- Job: lead oil from the foot of a sealed transformer tank to a drain valve in front of it.
- Tank wall: 6 mm steel plate with a 33.4 mm hole. The tank's floor lies 24 mm below the hole's axis.
- Valve: ball valve, G1 female, thread 16 mm deep, bore 25 mm, 74 mm long. Its open lever points away from the tank and ends 115 mm from the valve's middle.
- Loads: 45 kPa of oil (35 kPa of gas plus 1.2 m of head), and a hand push of 100 N across the lever's end.
- The joint to the tank must stay oil-tight for decades, at -45 to +40 °C outside and with hot oil inside.
- Needed: 300 a year.

The valve needs a male G1 end that is fixed oil-tight to a steel wall. I turn the nipple from S235 bar, which welds to the plate, and paint it with the tank.

It is one plain diameter, 33.25 mm, so it slides through the 33.4 mm hole and needs no shoulder. The inner end lies flush with the plate's inside. It stands 50 mm out: the valve takes 16 mm and 34 mm stays free for the weld.

The 24 mm bore comes close to the valve's 25 mm and leaves (30.3 - 24)/2 = 3.1 mm under the thread's root. The lever's end is 37 + 115 = 152 mm from the valve's mouth, so 100 N bends the root there with 15,200/1657 = 9 MPa. The bore's lower edge is 12 mm above the floor, and that much oil stays behind.

Both ends have 1.5 mm chamfers, as deep as the thread, so the valve starts easily.

CAD program (OpenSCAD, mm):

```openscad
// Drain nipple.

$fn = 96;

G1 = 33.249;
PLATE_T = 6;
NIPPLE_OUT = 50;
NIPPLE_BORE = 24;
EDGE = 1.5;

// A round piece about z from z0 to z1, bored through and chamfered at both ends.
module turned(d, z0, z1, bore, edge) {
    r = d / 2;
    rotate_extrude()
        polygon([
            [bore / 2, z0],
            [r - edge, z0],
            [r, z0 + edge],
            [r, z1 - edge],
            [r - edge, z1],
            [bore / 2, z1]
        ]);
}

turned(G1, -PLATE_T, NIPPLE_OUT, bore = NIPPLE_BORE, edge = EDGE);
```
